Needed 3,000 times a year, this ring closes the inner race of a crossed roller bearing from behind, once its 1.5 mm rollers lie on their 30.3 mm circle, and takes up to 200 N of thrust and a tilt of 5 N m. Its datum is the joint face, in the rollers' mid-plane: in front of it the race's other half has a ground 22.4 mm bore, free for 1.8 mm, and eight M1.6 threads on a 25.4 mm circle for 3 mm long screws with heads of 2.8 x 0.8 mm. A thin barrel passes through the middle, with teeth 20.7 mm across as it is pushed in, and its diaphragm lies 3 mm behind the datum, where it can move forward by up to 0.3 mm.

The rear flank has to line up with a flank on another piece, so what matters is that cone, joint face and spigot run true. They are ground in one holding. The ring is 100Cr6, turned from tube and drilled, then hardened through, since the section is too small to harden only the track.

The spigot is 22.395 mm across, 0.005 mm under its bore, and 1.5 mm long, so it stops short of the end of the free bore. The 21.4 mm hole lets the teeth through with 0.35 mm on each side.

Behind the joint the ring is 2.4 mm thick, which leaves 0.6 mm to the diaphragm, twice its movement. Counterbores 3 mm wide and 1 mm deep sink the heads by 0.2 mm. The 1.4 mm under each head leaves 1.6 mm of screw for the threads. Eight screws share the thrust at 25 N each. The tilt pulls the most loaded one with 150 N more, 175 N in all, so each is tightened to clamp with 250 N and the joint stays shut.

The model, in build123d:

```python
"""Rear half, built about z with its spigot up; the joint face is at z = TRACK_Z, 4.5 mm above the origin."""

from math import sqrt
from build123d import *

FLANGE_T = 1.5
LEAD_IN = 0.3
M1_6_CLEAR = 1.8
SPLINE_PILOT_D = 22.4
PILOT_PLAY = 0.005  # H5/h4, both ground: the cone stands within 0.008 of the other half's axis
BARREL_WAY_D = 21.4  # room for the flexing barrel
BOLTS = 8
HALF_STEP = 180 / BOLTS
ROLLER_D = 1.5
TRACK_D, TRACK_Z = 30.3, 4.5
TRACK_GAP = 0.3  # between the rings' lands
TRACK_DEPTH = ROLLER_D / sqrt(2)
FLANK = TRACK_DEPTH - TRACK_GAP / 2  # a right-angled raceway's flank, along the axis and across it
INNER_LAND_D = TRACK_D - TRACK_GAP
REAR_Z = FLANGE_T + 0.6  # the diaphragm swings 0.06, and yields 0.2 to the momentary thrust
REAR_PILOT_H, REAR_PILOT_EDGE = 1.5, 0.1
REAR_SCREWS, REAR_PCD, REAR_ANGLE = 8, 25.4, HALF_STEP / 2
REAR_HEAD_D, REAR_HEAD_DEPTH = 3, 1  # counterbores


def turned(*corners, fillets=None):
    """Half the section of a turned piece, from corners (diameter, z) or (diameter, z, chamfer); fillets maps corners to radii."""
    with BuildSketch(Plane.XZ) as section:
        with BuildLine():
            Polyline(*[(d / 2, z) for d, z, *_ in corners], close=True)
        make_face()
        for d, z, size in (corner for corner in corners if len(corner) == 3):
            chamfer(section.vertices().sort_by_distance((d / 2, z, 0))[0], size)
        for (d, z), radius in (fillets or {}).items():
            fillet(section.vertices().sort_by_distance((d / 2, z, 0))[0], radius)
    return section.sketch


pilot, tip = SPLINE_PILOT_D - PILOT_PLAY, TRACK_Z + REAR_PILOT_H
with BuildPart() as half:
    revolve(turned(
        (BARREL_WAY_D, REAR_Z, LEAD_IN), (INNER_LAND_D, REAR_Z, LEAD_IN), (INNER_LAND_D, TRACK_Z, FLANK),
        (pilot, TRACK_Z), (pilot, tip, REAR_PILOT_EDGE), (BARREL_WAY_D, tip)), Axis.Z)
    with Locations((0, 0, REAR_Z)), PolarLocations(REAR_PCD / 2, REAR_SCREWS, REAR_ANGLE), Locations(Rot(180, 0, 0)):
        CounterBoreHole(M1_6_CLEAR / 2, REAR_HEAD_D / 2, REAR_HEAD_DEPTH)

result = half.part
```
